One side of a camera fork carries the motor that tilts the ball, and when the fork rolls on its side this arm alone takes the ball's weight, at most 29 N along the tilt axis at 3 g. From that axis, the 35 mm motor on the inner face has a pilot 8 mm across and 2 mm long and four M2.5 threads on a 20 mm circle; the fork's bridge, 36 mm wide, lies 62 to 68 mm aft, its end offering M3 threads 7 mm and 3 mm dowels 14 mm either side of the middle. A cover outside takes two M2.5 screws 14 mm either side of the axis, two 1.2 mm leads must cross from the bridge's inner side to the outer face and return through the axis, and everything turns inside a 128 mm dome with the inner face 43.5 mm from its centre; 60 a year.

The arm has to keep the motor square to the bridge, so I mill it from 6061 plate, 6 mm thick, and anodise it black.

The pilot's hole is reamed to 8 mm in the same set-up as the two 3.02 mm dowel holes. Position then comes from these three; the screws, in clearance holes, only clamp. The pilot's hole runs right through and also leads the wires into the hollow motor.

A window 25 × 22 mm lets the leads cross to the outside and saves mass. It leaves two rails 7 mm wide. With 29 N sideways at the axis, the moment at the window's far end is 29 × 57 = 1,650 N mm. The rails' modulus is 84 mm³, so they see 20 MPa, a small part of yield.

The end round the motor is an 18 mm radius. Two threaded M2.5 holes beside the motor's screws hold the cover.

The part in build123d (millimetres):

```python
"""Motor arm."""

from build123d import *

LEAD_IN = 0.3
CLEAR = {2: 2.4, 2.5: 2.9, 3: 3.4, 4: 4.5, 5: 5.5}
ALL = (-2000, 2000)
SIDES = (1, -1)  # either side of the arm's middle line, along y
DOWEL_HOLE = 3.02
CHEEK_SCREW = 14
ARM = 6
ARM_HALF = 18
ARM_WINDOW = (32, 57, 22, 5)
ARM_SCREW = 7
ARM_DOWEL = 14
BRIDGE_Y = 62
BRIDGE = 6
TILT_MOTOR = (35, 19, 6, 20, 2.5)
WIRE_HOLE = 8
ALONG_X = Rot(0, 90, 0)
ALONG_Y = Rot(-90, 0, 0)


def patch(u=ALL, v=ALL, mode=Mode.ADD):
    """A rectangle between two pairs of limits."""
    with Locations((sum(u) / 2, sum(v) / 2)):
        Rectangle(abs(u[1] - u[0]), abs(v[1] - v[0]), mode=mode)


def boss(d, x, y, z, mode=Mode.ADD):
    """A cylinder along the axis that is given as a pair of limits."""
    axis = [isinstance(v, tuple) for v in (x, y, z)].index(True)
    low, high = (x, y, z)[axis]
    middle = [(low + high) / 2 if k == axis else v for k, v in enumerate((x, y, z))]
    with Locations(Pos(*middle) * (ALONG_X, ALONG_Y, Location())[axis]):
        Cylinder(d / 2, abs(high - low), mode=mode)


def bore(d, x, y, z):
    boss(d, x, y, z, Mode.SUBTRACT)


def lead_in(d, place, size=LEAD_IN):
    """Chamfers the mouth of a hole; the place's z points out of it."""
    with Locations(place * Pos(0, 0, -size / 2)):
        Cone(d / 2 - 0.2, d / 2 + size + 0.2, size + 0.4, mode=Mode.SUBTRACT)


def about(middle, width):
    return middle - width / 2, middle + width / 2


def arm_face():
    """The tilt axis is at the origin, and the bridge toward +x."""
    with BuildSketch() as arm:
        Circle(ARM_HALF)
        patch((0, BRIDGE_Y + BRIDGE), about(0, 2 * ARM_HALF))
        with Locations((sum(ARM_WINDOW[:2]) / 2, 0)):
            RectangleRounded(ARM_WINDOW[1] - ARM_WINDOW[0], *ARM_WINDOW[2:], mode=Mode.SUBTRACT)
    return arm.sketch


def arm_blank():
    with BuildPart() as arm:
        extrude(arm_face(), ARM)
        for side in SIDES:
            bore(CLEAR[3], BRIDGE_Y + BRIDGE / 2, side * ARM_SCREW, ALL)
            bore(DOWEL_HOLE, BRIDGE_Y + BRIDGE / 2, side * ARM_DOWEL, ALL)
            bore(2.5, 0, side * CHEEK_SCREW, ALL)
    return arm.part


with BuildPart() as arm:
    add(arm_blank())
    bore(WIRE_HOLE, 0, 0, ALL)  # for the motor's pilot and, outside it, a rubber bush that guards the leads
    lead_in(WIRE_HOLE, Pos(0, 0, ARM))
    with PolarLocations(TILT_MOTOR[3] / 2, 4, 45):
        bore(CLEAR[2.5], 0, 0, ALL)

result = arm.part
```
